This block runs 100 mm back and forth in every cycle, carrying a slide gripper and a coverslip plate. Datum: machine centre, x right, y back, z up from the bench; block in its front position.

- Rods, 8 mm, along y at x = 38 and 76, z = 200. Flanged plain bushes 8 × 10 × 10, flange 15 × 1, at both ends. Stops at y = 56 and 206 meet the flanges 1 mm beyond the stroke.
- The gripper plate lies on z = 230 behind y = 73; M4 at (37, 82) and (77, 82).
- The coverslip plate floats in front of it, underside at z = 230. Two M3 shoulder screws, (48, 65) and (60, 65), seat at z = 229.85.
- The belt's back is at x = 94.5, z 191.5 to 197.5. It pulls 20 N, 26 at stall. Its clamp has M3 screws at y = 64 and 72, z = 203.
- Under the gripper plate, a solenoid hangs behind y = 87.3 down to z = 211, and a finger's hub reaches x = 30.

Solvent vapour; 200 a year.

Stops and stroke set the length: 150 between the stops, less 102 of travel and 2 of flanges, leaves 46 mm. The block is milled from aluminium 6061-T6, and each pair of 10 mm bush seats is reamed right through, so the bushes line up. The seats have a 0.4 mm × 45° lead-in at both ends, y = 58 and 104, since bushes are pressed in from both: a sharp edge can shave the plastic and keep the flanges from seating.

The belt pulls 38 mm beside the middle of the rods. Over a 46 mm guide, the carriage would jam only at a friction of about 46 / (2 × 38) = 0.6, far above that of plain bushes.

The base, z = 190 to 210, holds the bushes and passes under the solenoid with 1 mm to spare. A tower rises from it to z = 230 for the two plates. It starts at x = 32, clear of the finger, and ends at y = 87, clear of the solenoid.

The top is 0.15 mm lower in front of y = 73, so the coverslip plate never rests on the carriage. On the right an arm, 18 mm long in y, reaches to the belt's back, with a 5.5 mm fillet at its root.

The part in build123d (millimetres):

```python
"""Carriage."""

import math
from functools import cache
from build123d import *

BELT_PITCH = 2
BELT_BACK = 0.38
BELT_LAND = 0.26
BELT_TOOTH = 0.7
LARGE_TEETH = 60
ROD_D, ROD_XS, ROD_Z = 8, (38, 76), 200
CARRIAGE_X, CARRIAGE_Y, CARRIAGE_Z = (29, 85), (58, 104), (190, 230)
CARRIAGE_TOWER = (32, 87, 210)  # left face, rear face and foot of the raised part
BELT_X = 114
CLAMP_Y = (60, 76)
CLAMP_Z = (190, 207)
CARRIER_Y = (73, 121)
CARRIER_SCREWS, SLIP_PLATE_SCREWS = [(37, 82), (77, 82)], [(48, 65), (60, 65)]
SLIP_FLOAT = 0.15
X, Y, Z = Vector(1, 0, 0), Vector(0, 1, 0), Vector(0, 0, 1)
LEAD_IN = 0.4


def mid(span):
    return (span[0] + span[1]) / 2


def size(span):
    return span[1] - span[0]


def about(middle, width):
    return middle - width / 2, middle + width / 2


def level(points, z):
    return [(x, y, z) for x, y in points]


def block(xs, ys, zs):
    """A box between the given faces."""
    return Solid.make_box(abs(size(xs)), abs(size(ys)), abs(size(zs)), Plane((min(xs), min(ys), min(zs))))


def holes(d, depth, into, points, mouth=0):
    """Drills the part in hand from each point; mouth is the diameter of a 90 degree countersink or lead-in."""
    for point in points:
        face = Plane(point, z_dir=into)
        add(Solid.make_cylinder(d / 2, depth, face), mode=Mode.SUBTRACT)
        if mouth:
            add(Solid.make_cone(mouth / 2, d / 2, (mouth - d) / 2, face), mode=Mode.SUBTRACT)


LARGE_R = LARGE_TEETH * BELT_PITCH / (2 * math.pi)
BELT_FACES = (BELT_X - LARGE_R - BELT_BACK, BELT_X - LARGE_R + BELT_LAND + BELT_TOOTH)  # back and tooth tips of the carrier belt's near run
CLAMP_SCREWS = [(y, CLAMP_Z[1] - 4) for y in about(mid(CLAMP_Y), 8)]
SLIP_SEAT_Z = CARRIAGE_Z[1] - SLIP_FLOAT


@cache
def make_carriage():
    left, rear, foot = CARRIAGE_TOWER
    with BuildPart() as carriage:
        add(block(CARRIAGE_X, CARRIAGE_Y, (CARRIAGE_Z[0], foot)))
        add(block((left, CARRIAGE_X[1]), (CARRIAGE_Y[0], rear), CARRIAGE_Z))
        add(block((CARRIAGE_X[1], BELT_FACES[0]), (CARRIAGE_Y[0], CLAMP_Y[1]), (CARRIAGE_Z[0], foot)))  # the belt is clamped against this
        fillet([e for e in carriage.edges().filter_by(Axis.Z) if (e.center().X, e.center().Y) == (CARRIAGE_X[1], CLAMP_Y[1])], 5.5)
        add(block(CARRIAGE_X, (CARRIAGE_Y[0], CARRIER_Y[0]), (SLIP_SEAT_Z, CARRIAGE_Z[1])), mode=Mode.SUBTRACT)  # clear of the slip plate
        holes(ROD_D + 2, size(CARRIAGE_Y), Y, [(x, CARRIAGE_Y[0], ROD_Z) for x in ROD_XS], mouth=ROD_D + 2 + 2 * LEAD_IN)  # H7 for bushes
        chamfer(carriage.edges().filter_by(GeomType.CIRCLE).group_by(Axis.Y)[-1], LEAD_IN)  # the same lead-in for the rear bushes
        holes(4, 11, -Z, level(CARRIER_SCREWS, CARRIAGE_Z[1]))
        holes(3, 10, -Z, level(SLIP_PLATE_SCREWS, SLIP_SEAT_Z))
        holes(3, 8.5, -X, [(BELT_FACES[0], y, z) for y, z in CLAMP_SCREWS])
    return carriage.part


result = make_carriage()
```
